This housing half holds a planetary gearbox and the front of its motor, and fixes both to a toy car's frame. Behind its front face, with the output on the axis: three 4.8 mm pins enter 8 mm to the left, right and above, and their lips spread about 3 mm in; a 7.4 mm output hub turns in the front; a ring gear of 9.15 mm radius, cut flat at 9 mm above, with two side lugs 5.6 mm wide reaching 10.2 mm, all measured at its rear and tapering 0.6 degrees a side toward the front, starts at 4.2, a bulkhead with the same flat ends at 16.7, and there the 20 mm motor can begins, 15 mm across its flats above and below. A rear cover, whose top lies 8.8 mm above the axis and which ends at 47.6, meets it at 23.4 with two 2.2 x 4 mm spigots at (±9.2, -8.2) and four 9 mm catches, 2 mm wide with 0.6 mm barbs, backs at (±9.5, 7.5) and (±6.1, -9.6). It takes 0.2 N m of reaction and up to 21 N across from the hub; 20,000 a year.

Everything goes in from the rear, so the housing is a stepped cup that one core can form. The front wall is 3 mm thick. The pins' lips open just behind it, and the output hub runs in its 7.6 mm bore.

One cross slot, 21 mm wide, does two jobs: it gives the side pins' lips room and keys the ring gear's lugs. The 0.2 N m comes to about 10 N on each lug, some 1 MPa.

The motor can seats on a step of the housing itself, and the ring gear and bulkhead have 0.2 mm of end room in front of it. Scatter in their lengths therefore can't keep the cover from latching. Spigot sockets centre the cover. Its catches run in channels and snap into two notches in the shoulders and two windows in the belly.

ABS is stiff enough and holds its size. Slides form the notches and windows, and one from above forms the foot's sides, its hollow and the room for the top pin's lips. These three are still drawn without draft and would drag on the slide; they need 0.6 degrees, which is at most 0.05 mm a side over their 4.6 mm of depth. A hollow foot, 15.8 mm wide, runs back over the cover.

The part in build123d (millimetres):

```python
"""Motor nose. z = 0 is its front face; the housing runs back toward -z, and +y is up, toward the foot."""

import math
from functools import cache
from build123d import *

DRAFT = 0.6  # degrees, on the body, its rooms and its channels; the foot's sides and hollow, the room for the top pin's lips, the front wall's holes and the windows have none
LEAN = math.tan(math.radians(DRAFT))
PITCH = 8
HOLE_D = 4.9
SINK_D = 6.2
SLIT_W = 1.4
MOTOR_L = 47.6
MOTOR_W = 23.8
MOTOR_HALF_H = 12
SHOULDER = 8.8
NOSE_L, ROUND_L, NOSE_WALL = 23.4, 16, 3
FOOT_W, FOOT_DEEP, FOOT_RIM, TUBE_D = 15.8, 1.6, 1.4, 6.8
HOOK_W = 2
HOOK_T = 1
HOOK_L = 9
BARB_L = 2
CATCH_PLAY = 0.2
HOOKS = [(way * x, y) for x, y in ((9.5, 7.5), (6.1, -9.6)) for way in (1, -1)]  # the middle of each catch's back
SPIGOTS, SPIGOT_D, SPIGOT_L, SPIGOT_PLAY = [(-9.2, -8.2), (9.2, -8.2)], 2.2, 4, 0.06
FIRST_T = 2.2
SECOND_T = 4
GEAR_PLAY = 0.1
CARRIER_T = 1.4
OUTPUT_D = 7.4
LIP_ROOM_T = 1.2
RING_END = 1
RING_FRONT = -NOSE_WALL - LIP_ROOM_T
OUTPUT_Z = RING_FRONT - RING_END - GEAR_PLAY - CARRIER_T
SECOND_Z = OUTPUT_Z - GEAR_PLAY - SECOND_T
CARRIER_Z = SECOND_Z - GEAR_PLAY - CARRIER_T
FIRST_Z = CARRIER_Z - GEAR_PLAY - FIRST_T
RING_Z = FIRST_Z - GEAR_PLAY
RING_R = 9.15
LUG_W = 5.6
RING_PLAY = 0.2  # end room of ring gear and bulkhead, so that the motor seats on the nose's own step
BULKHEAD_T, UNDER_FOOT = 2, 9
CAN_Z = RING_Z - BULKHEAD_T
CAN_D = 20
HIGH = (Align.CENTER, Align.CENTER, Align.MAX)


def block(x0, x1, y0, y1, z0, z1):
    return Solid.make_box(x1 - x0, y1 - y0, z1 - z0, Plane((x0, y0, z0)))


def turned(*outline):
    """A solid of revolution about z from (radius, z) corners; a third number rounds that corner."""
    with BuildPart() as part:
        with BuildSketch(Plane.XZ) as profile:
            Polygon(*[corner[:2] for corner in outline], align=None)
            for r, z, radius in (corner for corner in outline if len(corner) > 2):
                fillet(profile.vertices().sort_by_distance((r, z, 0))[0], radius)
        revolve(axis=Axis.Z)
    return part.part


def under_foot(r, play=0.0):
    """A circle with the flat that passes under the nose's foot."""
    with BuildSketch() as sketch:
        Circle(r + play)
        with Locations((0, UNDER_FOOT + play)):
            Rectangle(2 * r, r, align=(Align.CENTER, Align.MIN), mode=Mode.SUBTRACT)
    return sketch.sketch


def housing_outline(belly):
    with BuildSketch() as sketch:
        with Locations((0, SHOULDER)):
            Rectangle(MOTOR_W, SHOULDER + MOTOR_HALF_H, align=(Align.CENTER, Align.MAX))
        fillet(sketch.vertices().group_by(Axis.Y)[0], belly)
        fillet(sketch.vertices().group_by(Axis.Y)[-1], 1.5)
    return sketch.sketch


def catch_window(x, y):
    """The window that a catch snaps into: a notch in the shoulder, or a hole in the belly."""
    z0, inner = CATCH_Z - CATCH_PLAY, abs(x) - HOOK_W / 2 - 0.1
    if y > 0:
        return block(*sorted(math.copysign(u, x) for u in (inner, MOTOR_W / 2 + 1)), y - HOOK_T, MOTOR_HALF_H, z0, z0 + NOTCH_L)
    return block(x - HOOK_W / 2 - 0.1, x + HOOK_W / 2 + 0.1, -MOTOR_HALF_H - 2, y + 0.2, z0, z0 + BARB_L + 0.3)


MOTOR_PINS = [(-PITCH, 0), (PITCH, 0), (0, PITCH)]
CATCH_Z, NOTCH_L = -NOSE_L + HOOK_L - BARB_L, 4
LIP_ROOM = block(-2.9, 2.9, PITCH - 0.6, MOTOR_HALF_H, RING_FRONT, -NOSE_WALL)  # behind the top pin hole, outside the ring gear's cup
CATCH_WINDOWS = [catch_window(*hook) for hook in HOOKS]


@cache
def make_motor_nose():
    """The grey gearbox housing with three pin holes; its hollow foot runs on over the cover."""
    rear = Plane.XY.offset(-NOSE_L)
    top = Plane((0, MOTOR_HALF_H, 0), x_dir=(1, 0, 0), z_dir=(0, 1, 0))
    socket = (SPIGOT_D + SPIGOT_PLAY) / 2
    with BuildPart() as part:
        with BuildSketch(rear):
            add(housing_outline(5))
        extrude(amount=NOSE_L - ROUND_L, taper=DRAFT)
        with BuildSketch(rear):
            add(housing_outline(10))
            offset(amount=-0.15)
        extrude(amount=NOSE_L, taper=DRAFT)
        with BuildSketch(Plane.YZ):
            Polygon((SHOULDER - 1, 0), (SHOULDER - 1, -NOSE_L), (UNDER_FOOT + 0.15, -NOSE_L), (UNDER_FOOT + 0.4, -MOTOR_L),
                    (MOTOR_HALF_H, -MOTOR_L), (MOTOR_HALF_H, 0), align=None)
        extrude(amount=FOOT_W / 2, both=True)
        # the foot's hollow, its slit stud and its tubes
        with BuildSketch(top):
            with Locations((0, MOTOR_L / 2)):
                Rectangle(FOOT_W - 2 * FOOT_RIM, MOTOR_L - 2 * FOOT_RIM)
            with Locations((0, NOSE_WALL / 2)):
                Rectangle(SINK_D + 1, NOSE_WALL, mode=Mode.SUBTRACT)
            for k in range(1, 6):
                with Locations((0, k * PITCH - 0.1)):
                    Circle(TUBE_D / 2, mode=Mode.SUBTRACT)
                    if k == 1:
                        Rectangle(TUBE_D + 1, SLIT_W)
                    else:
                        Circle(HOLE_D / 2)
        extrude(amount=-FOOT_DEEP, mode=Mode.SUBTRACT)
        # rooms for the motor, the bulkhead and ring gear, and the pins' lips
        with BuildSketch(rear):
            add(under_foot(CAN_D / 2, 0.15))
        extrude(amount=NOSE_L + CAN_Z, taper=DRAFT, mode=Mode.SUBTRACT)
        with BuildSketch(Plane.XY.offset(CAN_Z)):
            add(under_foot(RING_R, 0.07))
        extrude(amount=RING_FRONT + RING_PLAY - CAN_Z, taper=DRAFT, mode=Mode.SUBTRACT)
        with BuildSketch(rear):
            Circle(RING_R - 0.7)
        extrude(amount=NOSE_L - NOSE_WALL, taper=DRAFT, mode=Mode.SUBTRACT)
        with BuildSketch(Plane.XY.offset(-NOSE_WALL)):
            Rectangle(2 * PITCH + HOLE_D + 0.1, LUG_W - 0.1)
        extrude(amount=NOSE_WALL - NOSE_L, taper=-DRAFT, mode=Mode.SUBTRACT)
        Cylinder(OUTPUT_D / 2 + 0.1, NOSE_WALL, align=HIGH, mode=Mode.SUBTRACT)
        with Locations(*MOTOR_PINS):
            Cylinder(HOLE_D / 2, NOSE_WALL, align=HIGH, mode=Mode.SUBTRACT)
        add(LIP_ROOM, mode=Mode.SUBTRACT)
        # sockets for the cover's spigots, channels and windows for its catches
        with Locations(*[(x, y, -NOSE_L) for x, y in SPIGOTS]):
            add(turned((0, 0), (socket + 0.3, 0), (socket, 0.3), (socket - SPIGOT_L * LEAN, SPIGOT_L + 0.5), (0, SPIGOT_L + 0.5)), mode=Mode.SUBTRACT)
        with BuildSketch(rear):
            for x, y in HOOKS[::2]:
                with Locations((0, y + math.copysign(0.1, y))):
                    Rectangle(2 * x + HOOK_W + 0.5, abs(y) - 5.5, align=(Align.CENTER, Align.MAX if y > 0 else Align.MIN))
        extrude(amount=HOOK_L + 0.3, taper=DRAFT, mode=Mode.SUBTRACT)
        add(CATCH_WINDOWS, mode=Mode.SUBTRACT)
    return part.part


result = make_motor_nose()
```
